Three a year: the rear wall of a wheelchair's welded 6061 frame, with electronics on its front and a tower behind. Datum: chair's middle (x), floor (z), mm.

- Side walls: inner faces x ±137. Height z 50 to 317.
- Tower: two upright walls, outer faces x ±63, joined from z 105 to 317. Lifts push it up with 2.7 kN, 269 mm behind.
- Seven modules, two M4 each at ±33, centred at (-80, 195), (-2, 195), (-80, 140), (76, 140), (-80, 85), (-2, 85), (76, 85).
- Fuse block: M4 at x -115 and -31, z 280. Circuit board: M3 at x 40 and 116, z 196 and 304.
- Breaker, from behind: body 23 x 47 at (0, 285), M5 at (-32, 301) and (32, 269).
- Lead grommet 54 x 22, corners R5, at (0, 152).

The tower decides the thickness. Its lifts give 2.7 kN × 0.269 m = 0.73 kN m, a push and a pull about 141 mm apart on the 212 mm seams: 5.2 kN, half to each side. Across the 74 mm from tower to side wall that bends the plate with about 95 N m. Taken over half the seam's height, 8 mm of 6061 sees some 84 MPa. At 6 mm it would be 150, more than the metal beside a weld should be asked to bear.

Eight millimetres also lets the modules' M4 screws in by 6 mm, 1.5 diameters of thread, so the modules need no nuts behind.

The blank is laser-cut with its two openings, 54 x 22 for the grommet and 24 x 48 for the breaker. Many threads lie near the seams, where welding would pull them, so they are drilled and tapped in the finished frame.

CAD program (OpenSCAD, mm):

```openscad
// Rear plate, drawn flat: x runs to the rider's left, y is the height above the floor (the brief's z), and z runs forward from the rear face at 0 to the electronics' face at 8.

$fn = 96;

HALF = 145;
PLATE = 8;
INSIDE = HALF - PLATE;
BOTTOM = 50;
TOP = 317;

// split rubber strip: middle, and the leads side by side
TOWER_AT = [0, 152];
TOWER_LEADS = [6, 4, 4, 6];
GROMMET_HALF = 11;
GROMMET_WEB = 6;

WALL_X = [-80, -2, 76];
WALL_Z = [195, 140, 85];
MODULE_PITCH = 66;  // pitch of the two screws
MODULE_PLACES = [  // column, row
    [0, 1], [1, 2], [2, 1], [0, 0], [1, 0],  // motor drivers
    [0, 2],  // converter
    [2, 2],  // battery guard
];

BOARD_AT = [78, 250];
BOARD_SCREWS = [for (x = [-54, 54], y = [-38, 38]) [x, y]];
BOARD_POSTS = [for (p = BOARD_SCREWS) BOARD_AT + [-p.y, p.x]];  // the circuit board stands on end
FUSE_BLOCK_PITCH = 84;
FUSE_BLOCK_AT = [-73, 280];
BREAKER_Z = 285;
FUSE_BLOCK_SCREWS = [for (s = [-1, 1]) FUSE_BLOCK_AT + [s * FUSE_BLOCK_PITCH / 2, 0]];
BREAKER_SCREWS = [for (s = [-1, 1]) [s * 32, BREAKER_Z - s * 16]];
MODULE_SCREWS = [
    for (place = MODULE_PLACES, s = [-1, 1])
        [WALL_X[place[0]] + s * MODULE_PITCH / 2, WALL_Z[place[1]]]
];

// Width of leads that lie side by side.
function span(sizes, gap) =
    sizes * [for (d = sizes) 1] + gap * (len(sizes) - 1);

module oblong(x0, x1, y0, y1, r) {
    offset(r = r)
        translate([x0 + r, y0 + r])
            square([x1 - x0 - 2 * r, y1 - y0 - 2 * r]);
}

module holes(d, points) {
    for (p = points)
        translate(p)
            circle(d = d);
}

module grommet_outline(leads) {
    half = span(leads, GROMMET_WEB) / 2 + GROMMET_WEB + 2;
    oblong(-half, half, -GROMMET_HALF, GROMMET_HALF, 5);
}

linear_extrude(height = PLATE)
    difference() {
        translate([-INSIDE, BOTTOM])
            square([2 * INSIDE, TOP - BOTTOM]);
        translate(TOWER_AT)
            grommet_outline(TOWER_LEADS);
        oblong(-12, 12, BREAKER_Z - 24, BREAKER_Z + 24, 8);  // the breaker's studs lie inside
        holes(5, BREAKER_SCREWS);
        holes(4, FUSE_BLOCK_SCREWS);
        holes(4, MODULE_SCREWS);
        holes(3, BOARD_POSTS);
    }
```
